- The seat on which a robot arm stands, at the top of its steel column.
- Datum: the seat's upper face and the column's axis.
- Below: a steel tube, 200 mm outside, wall 4, which ends 20 mm under the datum.
- In front: the cabinet's rear top edge, level with the datum and 104 mm from the column's axis.
- Above: the arm's foot, 190 mm across and 16 thick. Its four M8 x 30 screws come from above on a 170 mm circle, at 45 degrees to the cart's axes.
- Two 8 x 18 dowels on the same circle, at 90 and 270 degrees, locate the foot. They stand 8 mm proud.
- Arms are exchanged between stands, so the pattern must be true on the finished column.
- Tilting moment up to 330 N m from any side, and for a moment up to 620 N m when a power cut throws in the arm's brakes at speed.
- 60 a year, indoors.

The arm's position depends on the pin holes, and welding would shift them. So the ring is turned first, with 1 mm to spare on its upper face, and welded to the column. Only then is that face, which welding warps too, milled flat and to height, and in the same setting the four M8 holes are drilled and tapped and the two pin holes reamed.

S235 welds to the tube without fuss. The ring fills the 20 mm between tube and datum. The M8 screws reach 14 mm into it, or 1.75 diameters. At 620 N m, tilting about the foot's edge, the worst screw takes about 2.2 kN, which is little for M8.

The outside is 204 mm, 2 mm a side beyond the tube, and the cabinet, 2 mm away, leaves no room for more. That ledge is too narrow for even a 3 mm fillet weld underneath. So the ring's lower outer edge is turned to a bevel of 5 mm at 45 degrees, which opens a groove over the ledge and the outer 3 mm of the tube's 4 mm wall. The weld fills that groove and must not stand out beyond the ring. The tube's end is simply cut square. The model below shows the finished ring without the weld. An 80 mm bore takes out 0.8 kg where nothing bears. All six holes go right through, so taps and reamers clear their chips.

CAD program (FreeCAD, mm):

```python
"""Pedestal top."""

import math

import FreeCAD as App
import Part
from FreeCAD import Vector

BASE_BOLT_R = 85
BASE_PIN_R = 85
COLUMN_R = 100
TOP_PLATE = 20
WELD_BEVEL = 5  # spans the 2 mm ledge and 3 mm of the tube's wall


def circle(r, count, z=0, start=None):
    """Places on a bolt circle; the first lies half a step from x."""
    first = 180 / count if start is None else start
    angles = [math.radians(first + 360 * k / count) for k in range(count)]
    return [Vector(r * math.cos(a), r * math.sin(a), z) for a in angles]


def drilled(shape, places, d, depth, above=0.2):
    down = Vector(0, 0, -1)
    holes = [
        Part.makeCylinder(d / 2, depth + 2 * above, p + Vector(0, 0, above), down)
        for p in places
    ]
    return shape.cut(holes)


def base_bolts(z):
    return circle(BASE_BOLT_R, 4, z)


def base_pins(z):
    return circle(BASE_PIN_R, 2, z, 90)


part = Part.makeCylinder(COLUMN_R + 2, TOP_PLATE, Vector(0, 0, -TOP_PLATE))
lower_edge = [e for e in part.Edges if abs(e.CenterOfMass.z + TOP_PLATE) < 0.01]
part = part.makeChamfer(WELD_BEVEL, lower_edge)  # lower outer edge
part = part.cut(Part.makeCylinder(40, TOP_PLATE + 2, Vector(0, 0, -TOP_PLATE - 1)))
part = drilled(part, [*base_bolts(0), *base_pins(0)], 8, TOP_PLATE)

result = part
Part.show(result)
```
